A flat deck joins a robot's pedestal and two carrier nests to the top of a driverless vehicle. With x along the deck and the pedestal's axis as origin, the pedestal's foot is 248 mm across with eight M8 screws on a 226 mm circle, the first at 22.5°, reaching 8 mm into the deck. The nests, 420 mm square, are centred at (±350, -107); each has eight M6 screws at (±112, ±197) and (±197, ±112) from its centre. Vehicle bolts are M8 at (±118, 80), (±118, -107), (±118, -294), (±574, 80) and (±574, -294). A cable socket with an M10 x 0.75 neck sits at (-100, 105). The arm tips the pedestal with up to 568 N m. The vehicle's top offers 1300 x 520 mm, and mass counts. Build rate: 600 a year.

This is a plate with holes, so its outline is laser cut, and its holes are then drilled and tapped. The threads' core holes, 5 to 9.25 mm wide, are narrower than the plate is thick, and a laser would leave them rough and tapered. Aluminium 6061 at 1176 x 442 x 10 mm weighs about 14 kg, where steel of the same thickness would weigh 41.

Ten millimetres give the pedestal's M8 screws their full 8 mm of thread in the plate itself, without nuts underneath, where the vehicle's top is in the way. The worst screw is pulled with 2 x 568 / (8 x 0.113) = 1.26 kN, which that thread holds easily.

The outline's middle lies 96 mm off the pedestal's axis. Its far edge lies at 125 mm, just beyond the pedestal's foot. Its other edge, at -317 mm, is flush with the nests; a deck centred on them would reach 22 mm further, and that strip would weigh 0.7 kg and hold nothing. In length it ends 14 mm past the outer vehicle bolts. Those bolts go through 9 mm clearance holes; all other holes are threads. The cable socket's wires leave it downward, where the deck lies on the vehicle's top. A channel in the deck's underside wouldn't free them, as the socket's neck reaches 9 mm down and leaves them 1 mm to turn in. So the vehicle's designer is asked for a 20 mm hole under the socket, at (-100, 105), drilled before the deck is bolted on; the socket's thread goes right through the deck to meet it. The corners are rounded by 8 mm.

CAD program (FreeCAD, mm):

```python
"""Deck."""

import math

import FreeCAD as App
import Part
from FreeCAD import Vector

EDGE = 0.3  # the cutting tools start so far above the face
CLEARANCE = {2.5: 2.9, 3: 3.4, 4: 4.5, 5: 5.5, 6: 6.6, 8: 9, 10: 11}
DECK, DECK_Y = (1176, 442, 10), -96  # length, width and thickness, and y of its middle; the robot's arm can strike the deck before its shoulder joint reaches the end of its range
DECK_BOLTS = ((118, 80), (118, -107), (118, -294), (574, 80), (574, -294))  # and their mirror images, all clear of the nests
NEST = 420
NEST_X = 350
NEST_Y = -107  # the deck's edge is flush with the nests
CORNER = 118
CORNER_LEG = 26
PEDESTAL_CIRCLE = 226


def cut_holes(part, patterns):
    """Cuts hole patterns, each a diameter and its places, through the deck."""
    tools = [Part.makeCylinder(d / 2, DECK[2] + 2 * EDGE, Vector(x, y, -EDGE))
             for d, places in patterns for x, y in places]
    return part.cut(tools)


def bolt_circle(circle, count, start=0.0):
    angles = [math.radians(start + 360 * k / count) for k in range(count)]
    return [(circle / 2 * math.cos(a), circle / 2 * math.sin(a)) for a in angles]


CORNER_SCREWS = ((CORNER - 20, CORNER_LEG / 2), (CORNER_LEG / 2, CORNER - 20))


def nest_screw_places():
    return [(nest_x + i * (NEST / 2 - x), NEST_Y + j * (NEST / 2 - y))
            for nest_x in (NEST_X, -NEST_X)
            for i in (-1, 1) for j in (-1, 1)
            for x, y in CORNER_SCREWS]


DECK_SOCKET = (-100, 105)  # its wires go on down through a 20 mm hole in the vehicle's top


def deck_holes():
    return [(CLEARANCE[8], [(side * x, y) for x, y in DECK_BOLTS for side in (-1, 1)]),  # vehicle bolts
            (8, bolt_circle(PEDESTAL_CIRCLE, 8, start=22.5)),  # pedestal threads
            (6, nest_screw_places()),  # nest threads
            (10, [DECK_SOCKET])]  # socket thread, fine pitch 0.75


length, width, thick = DECK
deck = Part.makeBox(length, width, thick, Vector(-length / 2, DECK_Y - width / 2, 0))
deck = deck.makeFillet(8, [e for e in deck.Edges if abs(e.BoundBox.ZLength - thick) < 0.01])
deck = cut_holes(deck, deck_holes())

result = deck
Part.show(result)
```
